This part holds a small gearmotor down on a robot's 3 mm acrylic deck. Datum: deck surface, midway between the two screws; y points to the wheel.

The motor lies on the deck, axis at z = 5. Its can is 12 mm round, 10 mm over top and bottom flats, from y = -10.8 to 4.2, with a 0.8 mm radius at the front edge. A 12 × 10 mm gearbox with 0.6 mm corners follows.

M2 screws rise through the deck at x = ±9.1, 7.2 mm long above its underside, for nuts 4 mm across flats and 1.6 mm high. Slots 2.5 mm wide run along y there; at y = -2.9 each has a 2.5 mm wide notch reaching in to |x| = 4.9.

Hold toe within 1 degree. Resist 130 N mm about the axis, wheels being pushed on, and a 40 N outward pull. Stay below z = 16, under a circuit board. Children assemble it. Yearly need: 2,000.

A saddle over the can leaves the gearbox free. I mould it in white ABS, in a two-plate tool parted at the feet.

The channel follows the 12 × 10 mm can, whose flats take the torque. Its feet seat on the deck, so the screws can't crush the motor. Four short roof ribs reach 0.15 mm into the can and yield, which takes up play.

The channel's upper corners have a 2 mm radius. They clear the round can but catch the squarer gearbox when a wheel is pushed on. A lip 0.45 mm deep and 7.5 mm wide drops between the can's rounded edge and the gearbox. At 20 MPa in shear it holds 0.45 × 7.5 × 20 = 67 N outward.

A 2.3 mm key under each foot has 0.2 mm of play in its notch: 0.7 degrees over 15.7 mm, plus 0.2 for the can in its channel.

Ribbed hexagon pockets, 1.7 mm deep, keep the nuts in place while a child drives the screws from below.

The part in CadQuery (millimetres):

```python
"""Motor bracket."""

from math import cos, radians, sin, tan
import cadquery as cq

DRAFT = 0.6  # degrees, on moulded walls
LEAN = tan(radians(DRAFT))
LEAD = 0.3  # lead-in chamfers
MOTOR_SLOT_W = 2.5
BRACKET_W, BRACKET_L, BRACKET_H, BRACKET_EDGE_R = 14.2, 11.5, 11.5, 0.3
EAR_W, EAR_H, EAR_HOLE_D = 8.5, 3, 2.2
EAR_PITCH = 18.2  # also of the motor slots; the nuts clear a wall that is thick enough to mould
EAR_FILLET = 0.4  # where an ear meets its leg
POCKET_AF, POCKET_DEPTH = 4.1, 1.7  # for an ISO 4032 M2 nut
NUT_GRIP, NUT_RIB_D = 0.12, 0.8  # three ribs in each pocket, which the nut flattens by so much
CHANNEL_R = 2  # its corners stop the gearbox when a wheel is pressed on
CHANNEL_PLAY = 0.04  # the legs spring round a wider can
ROOF_GRIP, ROOF_RIB_L, ROOF_RIB_X, ROOF_RIB_Y = 0.15, 0.8, 2.8, 4  # with the feet seated on the plate, four short ribs under the roof stand so far into the can, and yield
KEY_W, KEY_H, KEY_R, KEY_Y, KEY_PLAY = 2.3, 2, 0.5, -2.9, 0.2  # one under each foot, in a notch of the motor slot: they set track and toe
LIP_H, LIP_L = 0.45, 7.5  # under the roof's front edge, between the can's shoulder and the gearbox: it stops the motor both ways
MOTOR_W = 12
MOTOR_H = 10
M2_NUT = (2, 4, 1.6)  # ISO 4032: thread, flats, height
LEG_X = (MOTOR_W + CHANNEL_PLAY) / 2 + MOTOR_H / 2 * LEAN  # the inside of a bracket's leg, at its foot
SIDES = (1, -1)


def both_ways(x, y):
    return [(x, y), (-x, -y)]


def span(ends):
    return ends[1] - ends[0]


def hexagon(x, z, flats):
    """A hexagon round (x, 0, z), with two of its flats square to X."""
    r = flats / 2 / cos(radians(30))
    corners = [radians(a) for a in range(30, 390, 60)]
    return cq.Wire.makePolygon([cq.Vector(x + r * cos(a), r * sin(a), z) for a in corners], close=True)


saddle_y, floor, ears = (EAR_W - BRACKET_L) / 2, EAR_H - POCKET_DEPTH, both_ways(EAR_PITCH / 2, 0)
key_x = (LEG_X + KEY_PLAY / 2, (EAR_PITCH + MOTOR_SLOT_W - KEY_PLAY) / 2)

# ears
bracket = cq.Workplane("XY").slot2D(EAR_PITCH + EAR_W, EAR_W).extrude(EAR_H, taper=DRAFT)

# saddle, flush with the ears toward the wheel
saddle = cq.Workplane("XY").center(0, saddle_y).rect(BRACKET_W, BRACKET_L).extrude(BRACKET_H, taper=DRAFT)
bracket = (
    bracket.union(saddle)
    .faces(">Z").edges().fillet(BRACKET_EDGE_R)
    .edges("|Y").filter(lambda e: abs(e.Center().z - EAR_H) < LEAD).fillet(EAR_FILLET)
)

# for the 12 x 10 N20 can
head = LEG_X - MOTOR_H * LEAN
channel = (
    cq.Sketch()
    .polygon([(-LEG_X, 0), (LEG_X, 0), (head, MOTOR_H), (-head, MOTOR_H), (-LEG_X, 0)])
    .vertices(">Y").fillet(CHANNEL_R)
)
bracket = bracket.cut(cq.Workplane("XZ", origin=(0, EAR_W / 2, 0)).placeSketch(channel).extrude(BRACKET_L))

# lip
front = EAR_W / 2 - MOTOR_H * LEAN
bracket = bracket.union(
    cq.Workplane("YZ")
    .polyline([(front, MOTOR_H), (front - LIP_H, MOTOR_H), (front + LIP_H * LEAN, MOTOR_H - LIP_H)])
    .close()
    .extrude(LIP_L / 2, both=True)
)

# roof ribs, drawn as moulded
for side in SIDES:
    bracket = bracket.union(
        cq.Workplane("XZ", origin=(0, saddle_y + side * ROOF_RIB_Y, MOTOR_H))
        .pushPoints(both_ways(ROOF_RIB_X, 0))
        .polygon(4, 2 * ROOF_GRIP)
        .extrude(ROOF_RIB_L / 2, both=True)
    )

nut_rib = (
    cq.Workplane("XZ")
    .polyline([
        (0, 0),
        (NUT_RIB_D / 2, 0),
        (NUT_RIB_D / 2, POCKET_DEPTH / 2),
        (NUT_RIB_D / 4, POCKET_DEPTH - LEAD),
        (0, POCKET_DEPTH - LEAD),
    ])
    .close()
    .revolve(360, (0, 0), (0, 1))
    .val()
)
for side in SIDES:
    # nut pockets: straight, then flaring away from the leg as a lead-in
    sections = [
        hexagon(side * (EAR_PITCH / 2 + flare), z, POCKET_AF + 2 * flare)
        for z, flare in ((floor, 0), (EAR_H - LEAD, 0), (EAR_H + EAR_FILLET, LEAD), (BRACKET_H, LEAD))
    ]
    bracket = bracket.cut(cq.Workplane(obj=cq.Solid.makeLoft(sections, True)))
    # ribs on every second flat, drawn as moulded
    bracket = bracket.union(
        cq.Workplane("XY", origin=(side * EAR_PITCH / 2, 0, floor))
        .polarArray((M2_NUT[1] + NUT_RIB_D) / 2 - NUT_GRIP, 90 - 90 * side, 360, 3)
        .eachpoint(lambda loc: nut_rib.moved(loc), True)
    )

# keys
keys = (
    cq.Workplane("XY")
    .pushPoints([(side * sum(key_x) / 2, KEY_Y) for side in SIDES])
    .rect(span(key_x), KEY_W)
    .extrude(-KEY_H)
    .edges("|Z").fillet(KEY_R)
)
bracket = bracket.union(keys).faces("<Z").edges().chamfer(LEAD)

# screw holes, from below
bracket = (
    bracket.copyWorkplane(cq.Workplane(cq.Plane((0, 0, 0), (1, 0, 0), (0, 0, -1))))
    .pushPoints(ears)
    .cskHole(EAR_HOLE_D, EAR_HOLE_D + 2 * LEAD, 90)
)

result = bracket
```
